A monitor arm's screen tilts about this axle. Measure from the middle of the joint.

The axle is fixed in a cast aluminium yoke with two cheeks, whose inner faces are about 11.6 mm either side of the middle at the axle. One cheek has a 17 mm hole right through, and its outer face is at 18.2 mm. The other has a 12 mm blind hole that ends at 16.3 mm. Between the cheeks sits an aluminium collar, 22 mm wide with a 16 mm bore, that squeezes the axle so the screen stays at its angle.

The axle must therefore turn with the yoke and slip in the collar. The friction reaches about 16 N m, and the screen adds 118 N. Nothing may stand out of the yoke. It goes in from one side, greased, after the collar is in place. Sixty thousand a year are needed.

Insertion from one side calls for a stepped pin, each step larger than the last: an 11.96 mm pilot, a 15.96 mm journal and a 17.08 mm head.

The journal spans the collar. The pilot rests in the blind hole, and the step behind it ends just short of that cheek's inner face. The head must pass 16 N m to the yoke, or 16 / 0.0085 = 1.9 kN at its rim, too much to trust to a smooth fit. It is therefore knurled over 6 mm and pressed into the aluminium. It ends 0.2 mm below the cheek's face.

C10C steel, cold headed, makes this shape with little waste: the wire is the journal's size, the pilot is extruded down and the head upset. Rounded leading edges of 0.6 mm help it through the collar. Zinc plating protects it.

CAD program (CadQuery, mm):

```python
"""Tilt axle."""

import cadquery as cq

AXLE_D, AXLE_HEAD, AXLE_PILOT, AXLE_END = 16, 17, 12, -16
YOKE_IN = 11.3
YOKE_OUT = 18.5

AXLE_NECK = YOKE_IN + 0.7

pilot = (
    cq.Workplane("XY", origin=(0, 0, AXLE_END))
    .circle(AXLE_PILOT / 2 - 0.02)
    .extrude(-YOKE_IN - AXLE_END)
    .faces("<Z").edges().fillet(0.6)
)

shank = (
    cq.Workplane("XY", origin=(0, 0, -YOKE_IN))
    .circle(AXLE_D / 2 - 0.02)
    .extrude(AXLE_NECK + YOKE_IN)
    .faces("<Z").edges().fillet(0.6)
)

head = (
    cq.Workplane("XY", origin=(0, 0, AXLE_NECK))
    .circle(AXLE_HEAD / 2 + 0.04)
    .extrude(YOKE_OUT - 0.5 - AXLE_NECK)
)

result = shank.union(pilot).union(head)
```
